We need the seal for the swinging steel vane of an air actuator, 5,000 a year. It must stop leakage past the vane from either side at 7 bar, and soften the stop at each end of a 270 degree swing: 0.003 J, then a steady 1.1 N m. Sizes in mm from the chamber's middle. The blade is 2 thick, to radius 11.55 and z ±8.55, with root fillets ending near radius 6.9. Its hub is 9 across to z ±9.45, then 7.5. The chamber is 26.5 across and ends at ±10.25, with 1.5 corners; its bore widens to 27.1 across at z 3.75, tapering over 1.5 each way. The shaft exits narrow from 10.7 across at ±10.25 to 10.1 at ±10.75, where O-rings begin. Flat stop faces lie 2.3 from the vane's mid-plane at each end, from radius 4.6 to 11.1. They belong to a fixed stopper, whose own rubber seal rubs on the hub and needs a smooth 45 degree cone at each hub end, from 9 across at ±9.25 to 11 at ±10.25. Air is dry; grease is allowed.

Leakage can pass the tip, both ends and the corners at the hub, so one NBR moulding covers all of them. It is cured onto the primed blade, which needs no clamps or screws.

Two lips run round the edge, one for each pressure direction. Each stands 0.25 mm beyond the wall and is hollowed underneath, so it lies lightly and the air presses it tight. The 0.6 mm valley between them stores grease and gives the mould its parting. A ridge fills the widened bore.

A full collar at each hub end rises to 11 mm across and turns in the coned exit with 0.15 mm of squeeze, which closes the corner.

On each face a 4 × 13 mm bumper stands 0.4 mm above the skin, centred at radius 9. The steady stop load is 1,100 / 9 = 122 N, or about 2.4 MPa on the pad. The impact remains to be tested.

CAD program (build123d, mm):

```python
"""Vane seal."""

import math
from build123d import *

BODY_D = 42
BODY_L = 29
FRONT_L = 13.5
EDGE_BREAK = 0.2
LEAD_IN = 0.3
BORE_D = 26.5
CHAMBER_L = 20.5
CHAMBER_CORNER = 1.5
FRONT_WALL = 3
FLARE, FLARE_L = 0.3, 1.5
SPIGOT_H = 4
LEAD_IN_L = 0.5  # length of a lead-in that rubber passes
ORING_BORE = 7.5
GLAND_D = 10.1  # squeezes the cord by 13 %
GLAND_L = 1.9  # from the collar to the back-up ring, 72 % full
BACKUP_T = 0.5
SHAFT_D = 6
SHAFT_PLAY = 0.01  # 6 g7
FRONT_TIP = 20
REAR_TIP = 10
TIP_CHAMFER = 0.5
CENTRE_D, CENTRE_ANGLE = 1.5, 60
FLAT_DEPTH = 0.5
FRONT_FLAT_L = 10
REAR_FLAT_L = 7
END_FLOAT = 0.06  # at each bearing, so that the stack of lengths never preloads them
HUB_D = 9  # polished to Ra 0.2 for the stopper's seal
HUB_GAP = 0.8  # each end stands back from the end wall; its broken edge lies under the collar's rubber
BLADE_T = 2
BLADE_GAP = 1.7  # blade to the chamber's walls, filled by rubber
BLADE_FILLET, BLADE_END_FILLET = 4, 0.4
VANE_T = 3.8
SKIN_FROM = 6.2  # from the axis; the mould closes on the blade's bare root
LIP_SPAN, LIP_TIP = 3.4, 0.3  # over both lips; the flat on each
LIP_BEND = 0.25  # the free lips stand so far beyond the walls
SKIN_DEPTH = 1.2  # of its edge; depths are from the chamber's walls
STEM_T, STEM_DEPTH = 2.4, 0.9  # where the lips branch off
VALLEY_W, VALLEY_DEPTH = 0.6, 0.7  # between the lips
BUMPER_H, BUMPER_W, BUMPER_L, BUMPER_AT, BUMPER_CORNER = 0.4, 4, 13, 9, 1
COLLAR_SQUEEZE, COLLAR_END_SQUEEZE = 0.15, 0.05  # at its crest and at its end
BODY_R = BODY_D / 2
BORE_R = BORE_D / 2
HUB_R = HUB_D / 2
WALL_Z = CHAMBER_L / 2
FRONT_Z = WALL_Z + FRONT_WALL
REAR_Z = FRONT_Z - BODY_L
JOINT_Z = FRONT_Z - FRONT_L
SPLIT_Z = JOINT_Z + SPIGOT_H
HUB_Z = WALL_Z - HUB_GAP
COLLAR_Z = WALL_Z + LEAD_IN_L
BACKUP_Z = COLLAR_Z + GLAND_L
BEARING_Z = BACKUP_Z + BACKUP_T
SHOULDER_Z = BEARING_Z - END_FLOAT
FRONT_TIP_Z, REAR_TIP_Z = FRONT_Z + FRONT_TIP, REAR_Z - REAR_TIP
GLAND_R = GLAND_D / 2
MOUTH_R = GLAND_R + LEAD_IN
CREST_R = MOUTH_R + COLLAR_SQUEEZE
FLANK = CREST_R - HUB_R  # the collar rises from the hub to its crest at 45 degrees
JOURNAL_R, LAND_R = (SHAFT_D - SHAFT_PLAY) / 2, ORING_BORE / 2
FLAT_X = SHAFT_D / 2 - FLAT_DEPTH
BLADE_R, BLADE_Z = BORE_R - BLADE_GAP, WALL_Z - BLADE_GAP
CENTRE_DEPTH = CENTRE_D / 2 / math.tan(math.radians(CENTRE_ANGLE / 2))


def half_section(points, side=1):
    """A closed outline of (radius, z) points; side -1 turns it toward the rear."""
    with BuildSketch(Plane.XZ) as section:
        with BuildLine():
            Polyline([(r, side * z) for r, z in points], close=True)
        make_face()
    return section.sketch


def chamber_section(start, grow=0, flare=FLARE, y=0):
    """The chamber's section from the radius start outward, grown by an even amount, in the plane at y."""
    r, z = math.sqrt((BORE_R + grow) ** 2 - y**2), WALL_Z + grow
    ridge = [(r, SPLIT_Z - FLARE_L), (r + flare, SPLIT_Z), (r, SPLIT_Z + FLARE_L)] if flare else []
    with BuildSketch(Plane.XZ.offset(-y)) as section:
        Polygon((start, -z), (r, -z), *ridge, (r, z), (start, z), align=None)
        fillet(section.vertices().filter_by(lambda v: v.X > start + 1 and abs(v.Y) > z - 1), CHAMBER_CORNER + grow)
    return section.sketch


def shaft_end_profile(tip):
    """One end of the shaft from the blade outward: hub, land for collar and O-ring, bearing shoulder, journal, tip, centre hole."""
    return [(BLADE_R, BLADE_Z), (HUB_R, BLADE_Z), (HUB_R, HUB_Z - EDGE_BREAK), (HUB_R - EDGE_BREAK, HUB_Z),
            (LAND_R, HUB_Z), (LAND_R, SHOULDER_Z - LEAD_IN_L), (LAND_R - LEAD_IN, SHOULDER_Z),
            (JOURNAL_R, SHOULDER_Z), (JOURNAL_R, tip - TIP_CHAMFER), (JOURNAL_R - TIP_CHAMFER, tip), (CENTRE_D / 2, tip), (0, tip - CENTRE_DEPTH)]


def make_vane_shaft():
    with BuildPart() as shaft:
        rear = [(r, -z) for r, z in reversed(shaft_end_profile(-REAR_TIP_Z))]
        revolve(half_section(rear + shaft_end_profile(FRONT_TIP_Z)), Axis.Z)
        roots = shaft.edges().filter_by(GeomType.CIRCLE).filter_by(lambda e: math.isclose(e.radius, HUB_R))
        fillet(roots.filter_by_position(Axis.Z, -BLADE_Z - BLADE_END_FILLET, BLADE_Z + BLADE_END_FILLET), BLADE_END_FILLET)
        # Of the disc in the middle, only hub and blade are left
        with BuildSketch(mode=Mode.PRIVATE) as blade:
            Rectangle(BORE_R, BLADE_T, align=(Align.MIN, Align.CENTER))
            Circle(HUB_R)
            fillet(blade.vertices().filter_by_position(Axis.X, 0, HUB_R), BLADE_FILLET)
        with BuildSketch():
            Circle(BODY_R)
            add(blade.sketch, mode=Mode.SUBTRACT)
        extrude(amount=WALL_Z, both=True, mode=Mode.SUBTRACT)
        # Flats for the load's set screw, on the vane's side; each ends in a ramp
        for tip, length, side in ((FRONT_TIP_Z, FRONT_FLAT_L, 1), (-REAR_TIP_Z, REAR_FLAT_L, -1)):
            flat = [(FLAT_X, tip), (FLAT_X, tip - length), (FLAT_X + 2 * FLAT_DEPTH, tip - length - 2 * FLAT_DEPTH), (FLAT_X + 2 * FLAT_DEPTH, tip)]
            extrude(half_section(flat, side), amount=SHAFT_D, both=True, mode=Mode.SUBTRACT)
    return shaft.part


def vane_edge():
    """The vane out to the faces of its lips and the valley between them, drawn larger than the chamber."""
    half = [(VALLEY_W / 2, -VALLEY_DEPTH), (LIP_SPAN / 2 - LIP_TIP, LIP_BEND), (LIP_SPAN / 2, LIP_BEND)]
    with BuildPart() as edge:
        loft([chamber_section(LAND_R, grow, y=y) for y, grow in [(-y, grow) for y, grow in reversed(half)] + half], ruled=True)
    return edge.part


collar = [(0, WALL_Z - FLANK), (HUB_R, WALL_Z - FLANK), (CREST_R, WALL_Z), (GLAND_R + COLLAR_END_SQUEEZE, COLLAR_Z), (0, COLLAR_Z)]
with BuildPart() as seal:
    # Two lips, hollowed underneath
    add(vane_edge())
    for side in (1, -1):
        loft([chamber_section(0, -STEM_DEPTH, y=side * STEM_T / 2), chamber_section(0, LIP_BEND - LIP_TIP, y=side * LIP_SPAN / 2)], ruled=True, mode=Mode.SUBTRACT)
    # Skin over the blade
    extrude(chamber_section(LAND_R, -SKIN_DEPTH), amount=VANE_T / 2, both=True)
    Box(2 * SKIN_FROM, BORE_R, 2 * BLADE_Z, mode=Mode.SUBTRACT)
    # Collars
    for side in (1, -1):
        revolve(half_section(collar, side), Axis.Z)
    # Bumpers
    with BuildSketch(Plane.XZ):
        with Locations((BUMPER_AT, 0)):
            RectangleRounded(BUMPER_W, BUMPER_L, BUMPER_CORNER)
    extrude(amount=VANE_T / 2 + BUMPER_H, both=True)
    # The steel that it is bonded to
    add(make_vane_shaft(), mode=Mode.SUBTRACT)

result = seal.part
```
